Design the shaft that joins the last gear of a toy's drive to its wheel. Each robot has a left and a right one on a common line, 400,000 a year in all. Distances run outward from the robot's middle, in mm.

- Inner bearing: plastic bore, 2.6 at its narrow end, from 15 to 19.8.
- Gear: plastic, bore 2.46, from 23.4 to 26.3. It must turn with the shaft.
- Outer bearing: plastic bore 3.1, from 27.2 to 30.5.
- Wheel: plastic, bore 2.46, from 30.8 to 41.9. It must turn with the shaft too.

The wheel goes on last, with the gearbox closed, and the force of fitting it must not reach the gears or plastic walls. In use the torque is at most 150 N mm, and a hand on the robot puts 10 N on the tread at 36.5. Greased bearings, indoor air.

Both plastic bores are smaller than 2.5 mm, so gear and wheel are pressed on knurls. If both went on from one end, the first would ruin its bore on the other's knurl. So a flange, 4.6 mm across and 0.75 mm thick, stands between them at 26.3 mm: the gear comes from the inner end and stops against it, the wheel from the outer.

The shaft runs in to 0.05 mm from the middle. There it butts against the other half axle, which takes the force when the wheel is pressed on.

The journal is 3 mm across and the rest 2.5 mm. Torsion is 150 / 3.07 = 49 MPa, and bending beside the hub 10 × 5.6 / 1.53 = 37 MPa, with about as much beside the flange, which soft steel carries.

The flange makes it a heading job: C10C wire is upset and then knurled, with hardly any waste. Nickel plating keeps rust out of the bearings.

The part in OpenSCAD (millimetres):

```openscad
// Half axle. Knurled on both sides of its flange: the output gear goes on from the inner end, the wheel from the outer.

$fn = 96;

HUB_X = 30.8;
LAYERS = [[17.2, 19.7], [20.2, 22.9], [23.4, 26.3]];  // z of the gears' faces, from the robot's middle; the last pair is the output gear's
SHAFT_D = 2.5;
JOURNAL_D = 3;
SHAFT_FLANGE_D = 4.6;
SHAFT_FLANGE_H = 0.75;
AXLE_SPAN = [0.05, 41.9];
PIP_X = 30.5;

// r, z of a chamfered end, in the order of rising z.
function shaft_end(d, at, way) =
    let (p = [[0, at], [d / 2 - 0.3, at], [d / 2, at - 0.4 * way]])
    way < 0 ? p : [p[2], p[1], p[0]];

// r, z from the output gear's seat, over the flange that it is pressed against, to the journal in the outer bearing.
function shaft_flange() =
    let (low = LAYERS[2][1], high = low + SHAFT_FLANGE_H, r = SHAFT_FLANGE_D / 2)
    [[SHAFT_D / 2, low], [r, low], [r, high - 0.15], [r - 0.15, high], [JOURNAL_D / 2, high]];

function half_axle_profile() = concat(
    shaft_end(SHAFT_D, AXLE_SPAN[0], -1),
    shaft_flange(),
    [[JOURNAL_D / 2, PIP_X - 0.1], [SHAFT_D / 2, HUB_X + 0.1]],
    shaft_end(SHAFT_D, AXLE_SPAN[1], 1)
);

module half_axle() {
    rotate_extrude()
        polygon(half_axle_profile());
}

half_axle();
```
